- Removable front cover of an electronics body on a field vehicle; fitters take it off to reach the wiring.
- Datum: the front plane of the body, its middle line and the underside of its floor.
- Opening: between side plates whose inner faces are 78 mm out. It is bounded above by a nylon beam from 191 to 209 mm up.
- Below stands a sheet lip 21 mm high, which ends 72 mm out. That leaves an open corner on each side, clear for 8 mm behind the front plane.
- M4 threads: 69 mm out at 198 mm up, in the beam, and 50 mm out at 12 mm up, in the lip.
- The body leans back by up to 24 degrees at rest. Rain should run off; a watertight seal isn't required.
- Yearly number: 50, with no tooling budget.

Rain decides the shape. The top slopes down toward the front at about 49 degrees, so with the body leaned back by 24 degrees it still falls forward at 25. Only a 3 mm strip next to the deck is flatter. If it were level, it would fall back at 24 degrees at rest, into a joint with the beam that has no lap. So its rear edge stands 2 mm higher than its front one, at the beam's top at 209 mm, and at rest the strip falls forward at 10 degrees.

It is a shell of PA12, printed and painted, with 2.5 mm walls, 156 mm wide, 209 mm high and 24 mm deep. Printing lets me close the joints with small features and no seal. A tongue along each side reaches 5 mm in behind the side plate's edge, with 0.3 mm of play, so driven rain meets a lap. At the bottom two plugs, 7.7 mm long, fill the open corners beside the sheet lip.

Four M4 cap screws hold it. Their heads sit in 8 mm wells on solid towers, with 4 mm of nylon under them. The towers stand on the beam and the lip, so tightening doesn't bend the thin walls. With the body leaned back, though, the upper two wells point up at 24 degrees. Undrained, they would hold rain to 4.6 mm above their lower wall, and the screw holes start at 1.75 mm, so it could seep in. Each of the two therefore has a drain, from the foot of the well right at the head's seat, out through the side of the cover. It is 3 mm high, with its floor 0.5 mm below the well's. It is 5 mm wide, to reach past the screw's 4 mm head, which nearly fills the well. The lap sheds water but isn't tight.

The model, in CadQuery:

```python
"""Nose. The origin lies on the middle line, 120 mm behind the body's front plane and 17 mm below the underside of its floor; -y is forward and z is up."""

import cadquery as cq

SIDES = (-1, 1)
BODY_X = 82
FLANK_T = 4
BODY_FRONT = -120
BODY_BOTTOM = 17
NOSE_X, NOSE_Y, NOSE_KNEES, NOSE_TOP, NOSE_WALL = 78, -144, (37, 200), 224, 2.5
NOSE_SCREWS = [(69, 215), (50, 29)]
NOSE_RIDGE = 226  # rear edge of the top, at the beam's top, so that rain runs forward
NOSE_DRAIN = (5, 3)  # width, from the screw head's seat forward, and height
NOSE_TONGUE = 5
PRINT_PLAY = 0.3
TUB_T = 2
TUB_BEND = 2
TUB_LIP = 38
TUB_RELIEF = 2
TUB_FLOOR_FLANGE = (-112, -56)
CLEAR = {3: 3.4, 4: 4.5, 5: 5.5, 6: 6.6, 8: 9, 10: 10.5}
INNER_X = BODY_X - FLANK_T


def block(xs, ys, zs):
    return (
        cq.Workplane("XY", origin=(min(xs), min(ys), min(zs)))
        .box(abs(xs[1] - xs[0]), abs(ys[1] - ys[0]), abs(zs[1] - zs[0]), centered=False)
    )


DECK_BEAM_Z = NOSE_SCREWS[0][1] - 7
TUB_X = INNER_X - 0.3
TUB_ROOT = INNER_X - TUB_BEND - TUB_T - TUB_RELIEF

w, seat = NOSE_WALL, BODY_FRONT - 4
screws = [(s * x, z) for x, z in NOSE_SCREWS for s in SIDES]

part = (
    cq.Workplane("YZ")
    .polyline([
        (BODY_FRONT, BODY_BOTTOM),
        (BODY_FRONT, NOSE_RIDGE),
        (BODY_FRONT - 3, NOSE_TOP),
        (NOSE_Y, NOSE_KNEES[1]),
        (NOSE_Y, NOSE_KNEES[0]),
        (BODY_FRONT - 5, BODY_BOTTOM),
    ])
    .close()
    .extrude(NOSE_X, both=True)
)
cavity = (
    cq.Workplane("YZ")
    .polyline([
        (BODY_FRONT, BODY_BOTTOM + w),
        (BODY_FRONT, NOSE_TOP - w),
        (BODY_FRONT - 1.8, NOSE_TOP - w),
        (NOSE_Y + w, NOSE_KNEES[1] - 1),
        (NOSE_Y + w, NOSE_KNEES[0] + 1),
        (BODY_FRONT - 4, BODY_BOTTOM + w),
    ])
    .close()
    .extrude(NOSE_X - w, both=True)
)
posts = (
    cq.Workplane("XZ", origin=(0, BODY_FRONT, 0))
    .pushPoints(screws)
    .rect(14, 14)
    .extrude(BODY_FRONT - NOSE_Y)
)
part = part.cut(cavity.cut(posts))

for s in SIDES:  # tongues along the side plates, and plugs for the open corners beside the sheet lip
    part = part.union(block((s * (NOSE_X - w), s * TUB_X), (BODY_FRONT, BODY_FRONT + NOSE_TONGUE), (BODY_BOTTOM, DECK_BEAM_Z - PRINT_PLAY)))
    part = part.union(block((s * (TUB_ROOT + PRINT_PLAY), s * TUB_X), (BODY_FRONT, TUB_FLOOR_FLANGE[0] - PRINT_PLAY), (BODY_BOTTOM, TUB_LIP)))

part = part.cut(cq.Workplane("XZ", origin=(0, BODY_FRONT, 0)).pushPoints(screws).circle(CLEAR[4] / 2).extrude(5))
part = part.cut(cq.Workplane("XZ", origin=(0, seat, 0)).pushPoints(screws).circle(8 / 2).extrude(30))

for s in SIDES:  # drains from the upper wells, out through the sides
    part = part.cut(block((s * (NOSE_SCREWS[0][0] - 2), s * BODY_X), (seat - NOSE_DRAIN[0], seat), (DECK_BEAM_Z + w, DECK_BEAM_Z + w + NOSE_DRAIN[1])))

result = part
```
